- Holds a small servo motor to its bracket while letting it slide to tension a belt; 20 a year.
- Datum: motor axis, underside of the bracket's floor.
- The motor's four M4 screws, on a 46 mm circle at 45°, come down through slots in the floor and reach 6 mm below it.
- The motor slides 2.5 mm each way.
- Its pulley, 29 mm across the flanges, is already on the shaft and hangs below the floor.
- A guard leaves 44 mm across and 49 mm along the slide.
- The screws are driven from above. In service the belt is tensioned with the guard on, so nothing can be held from below.
- Belt pull at peak torque: 75 N.

Four loose nuts would each need holding from below, where no spanner fits. One tapped plate takes all four screws, can't turn, and slides with the motor.

It is 4 mm mild steel, which gives M4 nearly six turns, and the screws still show 2 mm beneath. The clamped faces hold the 75 N belt pull by friction, so the load on the threads is mostly the tightening.

The plate is 42 mm square. Across the slide that leaves 1 mm to the guard at each side. Along it, 21 mm plus 2.5 mm of travel also stays 1 mm short of the wall.

The middle has a 31 mm hole, because the plate goes on last and must pass over the 29 mm pulley. Outline and holes are laser cut, then the four are tapped and the plate is zinc plated.

The part in OpenSCAD (millimetres):

```openscad
// Motor nut plate. Takes the motor's four screws under the slots in the bracket's floor

$fn = 96;

SERVO_BRAKE = [40, 126, 30, 46, 4, 8, 25];
NUT_PLATE_HALF = 21;
NUT_PLATE_T = 4;
CORNER_R = 3;
SCREW_D = 4;
eps = 0.01;

module drill(d, depth) {
    translate([0, 0, -depth - eps])
        cylinder(d = d, h = depth + 2 * eps);
}

module motor_screws(servo) {
    for (a = [45 : 90 : 315])
        rotate([0, 0, a])
            translate([servo[3] / 2, 0, 0])
                children();
}

difference() {
    translate([0, 0, -NUT_PLATE_T])
        linear_extrude(NUT_PLATE_T)
            offset(r = CORNER_R)
                square(2 * (NUT_PLATE_HALF - CORNER_R), center = true);
    drill(SERVO_BRAKE[2] + 1, NUT_PLATE_T);
    motor_screws(SERVO_BRAKE)
        drill(SCREW_D, NUT_PLATE_T);
}
```
